A bench robot's sheet-metal front panel is open at its ends. This part closes the right end, where hands and sleeves brush past. x = 0 is the panel's end and points outward; y runs back from the panel's face, z up from the bench.

Requirements:
- Follow the panel's profile: upright from z 7 to z 83.5 at y 0, then rising backward at 31.6° to the horizontal, up to y 56.2. The panel's bends at z 7, at z 83.5 and at the top of the slope, z 118, are rounded to 3 mm outside.
- Clear the base's front wall behind it, which is at y 55 at z 20 and leans back 2 mm in 105.
- Stay within the base's side, 26 mm out at z 20 and 22 mm at the cheek's top.
- The panel's end offers an M3 nut at y 33, z 16.5, reached from outside, and a 3.4 mm hole at y 15, z 68, whose screw is driven from inside the panel.
- No sharp edge towards the operator; it takes knocks by hand.
- 400 a year, all alike and visible.

A visible, rounded part at 400 a year justifies a small mould, and ABS takes knocks. The cheek is a shell 11 mm deep with 2.5 mm walls, open towards the panel. Its sides taper by 1° so that it leaves the mould.

The outline repeats the panel's profile. Its rear edge leans with the base's wall and keeps about 0.7 mm from it. The two outer edges that face the operator, on the upright and on the slope, are rounded to 7 mm, and the inside follows at 4.5 mm to keep the wall even.

The other outer edges, save the rim against the panel, are rounded to 3 mm like the panel's bends. Left sharp, the edge across the knee and the one across the foot of the upright would face the operator, and stand 0.4 mm and 1.2 mm proud of those bends. The edge at the top of the slope, beside the base's wall, would stand 3.1 mm proud. The inside corners are rounded to 1 mm, so the wall behind all three stays at least 2.5 mm thick.

Only one screw shows. Its head sinks into a tapered well, 7 mm wide at the mouth, and bears on a 2.5 mm floor right against the panel, so tightening doesn't bend the shell. The second point is a slim boss with a 2.3 mm hole for a 2.9 mm tapping screw from inside. The hole stops 2.5 mm short of the outer face.

The model, in FreeCAD:

```python
"""Right cheek."""

import math
import FreeCAD as App
import Part
from FreeCAD import Vector

CLEAR = {3: 3.4, 4: 4.5, 5: 5.5, 6: 6.6, 8: 9}
RIM_Z = 20
DECK_Z = 125
END_LEAN = 2
PANEL_Z = 7
KNEE_Z = 83.5
SLOPE = 31.6
SLOPE_RUN = 56.2
CHEEK_T, CHEEK_R, CHEEK_SCREW = 11, 7, (33, 16.5)
CHEEK_WALL = 2.5
CHEEK_BOSS = (15, 68)
WAY = {"+X": Vector(1, 0, 0), "-X": Vector(-1, 0, 0)}
BROW_Z = KNEE_Z + SLOPE_RUN * math.tan(math.radians(SLOPE))


def middle(edge):
    return edge.valueAt((edge.FirstParameter + edge.LastParameter) / 2)


def creases(solid):
    """The edges at which a solid's faces meet at an angle."""
    found = []
    for edge in solid.Edges:
        p = middle(edge)
        beside = [face for face in solid.Faces if any(edge.isSame(e) for e in face.Edges)]
        a, b = [face.normalAt(*face.Surface.parameter(p)) for face in beside]
        if math.degrees(a.getAngle(b)) > 20:
            found.append(edge)
    return found


def cheek_outline(x, inset):
    """The cheek's outline at x, with its sides moved in by the inset."""
    lean = END_LEAN / (DECK_Z - RIM_Z)
    corners = [
        Vector(x, 0, PANEL_Z),
        Vector(x, SLOPE_RUN - lean * (BROW_Z - PANEL_Z), PANEL_Z),
        Vector(x, SLOPE_RUN, BROW_Z),
        Vector(x, 0, KNEE_Z),
    ]
    inward = [WAY["+X"].cross(corners[(i + 1) % 4] - corners[i]).normalize() for i in range(4)]
    points = []
    for i, corner in enumerate(corners):
        a, b = inward[i - 1], inward[i]
        points.append(corner + (a + b) * (inset / (1 + a.dot(b))))
    return Part.makePolygon(points + points[:1])


def cheek_body(inset, top, r, start=0):
    """The cheek's outside, or with an inset the room in it; x = 0 is the panel's end."""
    taper = (top - start) * math.tan(math.radians(1))
    body = Part.makeLoft([cheek_outline(start, inset), cheek_outline(top, inset + taper)], True, True)
    rim = [e for e in body.Edges if middle(e).x > top - 0.01]
    rim.sort(key=lambda e: middle(e).y - 0.3 * middle(e).z)
    body = body.makeFillet(r, rim[:2])
    return body.makeFillet(1 if inset else 3, [e for e in creases(body) if middle(e).x > start + 1])  # outside, like the panel's bends


def make_right_cheek():
    cheek = cheek_body(0, CHEEK_T, CHEEK_R)
    cheek = cheek.cut(cheek_body(CHEEK_WALL, CHEEK_T - CHEEK_WALL, CHEEK_R - CHEEK_WALL))
    for spot, d in ((CHEEK_SCREW, 10.4), (CHEEK_BOSS, 5.6)):
        cheek = cheek.fuse(Part.makeCone(d / 2, d / 2 + 0.15, CHEEK_T - 2, Vector(0, *spot), WAY["+X"]))
    cheek = cheek.removeSplitter()
    foot = Vector(CHEEK_T - CHEEK_WALL, *CHEEK_BOSS)
    cheek = cheek.makeFillet(0.8, [e for e in cheek.Edges if e.CenterOfMass.distanceToPoint(foot) < 0.01])
    cheek = cheek.cut(Part.makeCone(3.5, 3.3, CHEEK_T - CHEEK_WALL, Vector(CHEEK_T, *CHEEK_SCREW), WAY["-X"]))
    cheek = cheek.cut(Part.makeCylinder(CLEAR[3] / 2, CHEEK_WALL, Vector(0, *CHEEK_SCREW), WAY["+X"]))
    return cheek.cut(Part.makeCylinder(2.3 / 2, CHEEK_T - CHEEK_WALL, Vector(0, *CHEEK_BOSS), WAY["+X"]))


result = make_right_cheek()
Part.show(result)
```
